Two neodymium discs, 10 mm across and 5 mm thick, must spin at up to 1,200 rpm under a glass cell to drag a stir bar round. Their carrier stands on a motor shaft's shoulder, which is the datum: the shaft is 4 mm across, reaches 12 mm up and has a flat, 1.5 mm from its axis, from 1.5 mm up. The discs sit 20 mm apart with opposite poles upward and their faces 16 mm up; a fixed plastic floor lies at 17.8 mm, the steel deck leaves a 48 mm window, and the motor's screw heads lie on a 25 mm circle just below the shoulder. The bar slips at about 3 mN m, the motor can peak at 20, and 300 carriers are needed a year.

Steel would short the field between the two discs, so the carrier is aluminium. Hub, rim and reamed bore are turned in one chucking, which keeps the rim true to the shaft; the magnet pockets are milled afterwards.

The rim is 34 mm across. That leaves about 2 mm of wall outside each pocket and 7 mm to the steel round the window. The pockets are 10.1 mm wide, for a film of adhesive, and as deep as the discs, so the faces finish flush at 16 mm. Under them 2 mm of metal remains.

Below the rim only a hub 14 mm across and 9 mm high continues. It stays clear of the motor's screw heads and leaves its side open to a hex key. An M3 set screw enters there, 4.5 mm up, where it bears on the shaft's flat. Torque then doesn't rest on friction alone.

CAD program (FreeCAD, mm):

```python
"""Magnet carrier. Two magnets, opposite poles up; a set screw, locked with threadlocker, bears on the flat of the shaft."""

import FreeCAD as App
import Part
from FreeCAD import Vector

LEAD_IN = 0.3
SHAFT_D = 4
CARRIER_D, CARRIER_H, HUB_D, HUB_H, SET_SCREW_Z = 34, 16, 14, 9, 4.5
MAGNET_H = 5
MAGNET_PITCH = 20
MAGNET_POCKET = 10.1

bore, hub, rim = SHAFT_D / 2, HUB_D / 2, CARRIER_D / 2
corners = [(bore + LEAD_IN, 0), (hub - 0.5, 0), (hub, 0.5), (hub, HUB_H), (rim - 0.5, HUB_H), (rim, HUB_H + 0.5),
           (rim, CARRIER_H - 0.5), (rim - 0.5, CARRIER_H), (bore, CARRIER_H), (bore, LEAD_IN)]
points = [Vector(r, 0, z) for r, z in corners]
section = Part.Face(Part.makePolygon(points + points[:1]))
carrier = section.revolve(Vector(0, 0, 0), Vector(0, 0, 1), 360)

hub_corner = [e for e in carrier.Edges
              if isinstance(e.Curve, Part.Circle)
              and abs(e.Curve.Radius - hub) < 1e-4
              and abs(e.Curve.Center.z - HUB_H) < 1e-4]
carrier = carrier.makeFillet(0.8, hub_corner)

for x in (-MAGNET_PITCH / 2, MAGNET_PITCH / 2):
    carrier = carrier.cut(Part.makeCylinder(MAGNET_POCKET / 2, MAGNET_H, Vector(x, 0, CARRIER_H - MAGNET_H)))
    carrier = carrier.cut(Part.makeCone(MAGNET_POCKET / 2, MAGNET_POCKET / 2 + LEAD_IN, LEAD_IN,
                                        Vector(x, 0, CARRIER_H - LEAD_IN)))

carrier = carrier.cut(Part.makeCylinder(1.5, hub + 1, Vector(0, 0, SET_SCREW_Z), Vector(0, -1, 0)))

result = carrier.removeSplitter()
Part.show(result)
```
